- Plain bearing for the small joints of a prosthetic hand, two to a joint, on hardened 2.5 mm pins.
- One part should serve both kinds of joint:
  - four glass-filled nylon eyes, 8.6 mm wide with a 1.8 mm slot in the middle, between metal cheeks 9.2 mm apart;
  - two aluminium eyes, 7 mm wide and unslotted, between cheeks 7.4 mm apart.
- The eyes are 7.2 mm across at the smallest.
- Up to 470 N on each bush; slow swings of up to 103°, thousands a week.
- Water and dirt reach it, and nobody will oil it.
- 6,000 a year.

One length has to suit two eyes. In the slotted eye each side has 3.4 mm of depth and 3.7 mm to the cheek; in the plain one, 3.5 and 3.7. At 3.6 mm the bush stands 0.1 to 0.2 mm proud in both, so bronze takes the side thrust and the eye never rubs, and 0.1 mm of play is left to each cheek.

Phosphor bronze runs on a hardened pin with little grease and doesn't rust. The load is 470 N on 2.5 x 3.6 mm, or 52 MPa, which is moderate at this speed.

The outside is 4.03 mm, for a press fit in a 4 mm hole. That leaves 1.6 mm of wall in the smallest eye. The bore is 2.57 mm, as pressing closes it by about 0.02 and the pin must still turn. A 0.2 mm chamfer leads it in. A knurl at the other end, 1.5 mm long and 4.08 mm across, grips the eye, as nylon creeps and a plain press fit in it slackens. The bush is turned from bar, knurled, reamed and parted off.

The part in build123d (millimetres):

```python
"""Bush. Its foot, at z = 0, goes in last; the knurl there, 1.5 mm long and 4.08 mm across, is not drawn"""

import math
from build123d import *

RUN = 0.03
BUSH_D = 4
BUSH_BORE = 2.57
BUSH_L = 3.6
FRONT = Plane.XZ


def polar(r, angle, about=(0, 0)):
    return about[0] + r * math.cos(math.radians(angle)), about[1] + r * math.sin(math.radians(angle))


def bearing(a, b):
    return math.degrees(math.atan2(b[1] - a[1], b[0] - a[0]))


def closed(runs):
    """A face from points and three-point arcs, joined by lines."""
    edges = []
    for run, after in zip(runs, runs[1:] + runs[:1]):
        if len(run) == 3:
            edges.append(Edge.make_three_point_arc(*run))
        if math.dist(run[-1], after[0]) > 1e-6:
            edges.append(Edge.make_line(run[-1], after[0]))
    return Face(Wire(edges))


def outline(*corners):
    """A sketch through corners (x, y) or (x, y, radius)."""
    runs = []
    for before, corner, after in zip(corners[-1:] + corners[:-1], corners, corners[1:] + corners[:1]):
        at, r = corner[:2], corner[2] if len(corner) > 2 else 0
        a, b = bearing(at, before), bearing(at, after)
        half = ((b - a + 180) % 360 - 180) / 2
        leg, rise = r / abs(math.tan(math.radians(half))), r / abs(math.sin(math.radians(half))) - r
        runs.append([polar(leg, a, at), polar(rise, a + half, at), polar(leg, b, at)] if r else [at])
    return closed(runs)


def lathe(*corners, mode=Mode.ADD, at=Location()):
    """Revolves corners (radius, z) about z."""
    revolve(at * (FRONT * outline(*corners)), Axis.Z.located(at), mode=mode)


inner, outer = BUSH_BORE / 2, (BUSH_D + RUN) / 2
with BuildPart() as part:
    lathe((inner, 0), (outer, 0), (outer, BUSH_L - 0.2), (outer - 0.2, BUSH_L), (inner, BUSH_L))

result = part.part
```
